We need a small cross pin that joins an adjustable link to the lug on a drone's folding arm.

The lug has two ears, each 6.7 mm thick, with a 9.4 mm slot between them and an 8.0 mm hole through both; it is 22.9 mm wide overall. The link comes into the slot square to the hole. It ends in an M4 male thread, which must screw into the pin and be adjustable by 1.5 mm either way. At the middle setting the thread reaches 5 mm past the pin's axis.

The link pushes with up to 980 N, and the pin turns in the lug by about 180° each time the arm folds. Nothing else should be needed to keep it from falling out. It gets wet with spray. Quantity: 4,000 a year.

The pin has to turn in the lug and serve as the link's nut. It is turned to 7.96 mm, 0.04 mm under the hole, and is 23 mm long, so both ears bear over almost their full thickness. At 980 N the pressure is 980 / (2 × 8 × 6.7) = 9 MPa, low enough for hand-worked motion.

An M4 thread crosses the middle. A flat 3 mm from the axis gives the drill a square start, which leaves 7 mm of thread for the link. The thread runs right through, so the link can be turned in or out by its 1.5 mm. Once the link is in, it also keeps the pin from sliding out of the lug.

The cross hole takes half the diameter out of the section that bends most, so the pin is tempered 42CrMo4 steel. Nickel plating guards it from spray. The 0.4 mm chamfers ease it into the lug.

The model, in build123d:

```python
"""Long pin."""

from build123d import *

LEAD_IN, RUNNING_FIT = 0.4, 0.04
PIN_D = 8
LONG_PIN = 23
PIN_FLAT = 3
PIN_FLAT_W = 8
STUD_M = 4
CUT = Mode.SUBTRACT


def disc(d, x=0, y=0):
    with BuildSketch() as sketch:
        with Locations((x, y)):
            Circle(d / 2)
    return sketch.sketch


def prism(sketch, start, end, draft=0, plane=Plane.XY):
    """The sketch, extruded from start to end along the plane's normal; it narrows by the draft."""
    height = abs(end - start)
    with BuildPart() as body:
        for face in sketch.faces():
            extrude(face if face.normal_at().Z > 0 else -face, height, taper=draft)
    solids = [s if end > start else s.mirror(Plane.XY) for s in body.solids()]
    return Part([s.moved(plane.location * Pos(0, 0, start)) for s in solids])


length = LONG_PIN
flats = [(1, PIN_FLAT_W)]
bore = STUD_M

with BuildPart() as part:
    Cylinder((PIN_D - RUNNING_FIT) / 2, length)
    chamfer(part.edges().filter_by(GeomType.CIRCLE), LEAD_IN)
    for s, width in flats:
        with Locations((s * (PIN_FLAT + PIN_D / 2), 0)):
            Box(PIN_D, PIN_D, width, mode=CUT)
    add(prism(disc(bore), -PIN_D, PIN_D, plane=Plane.YZ), mode=CUT)

result = part.part
```
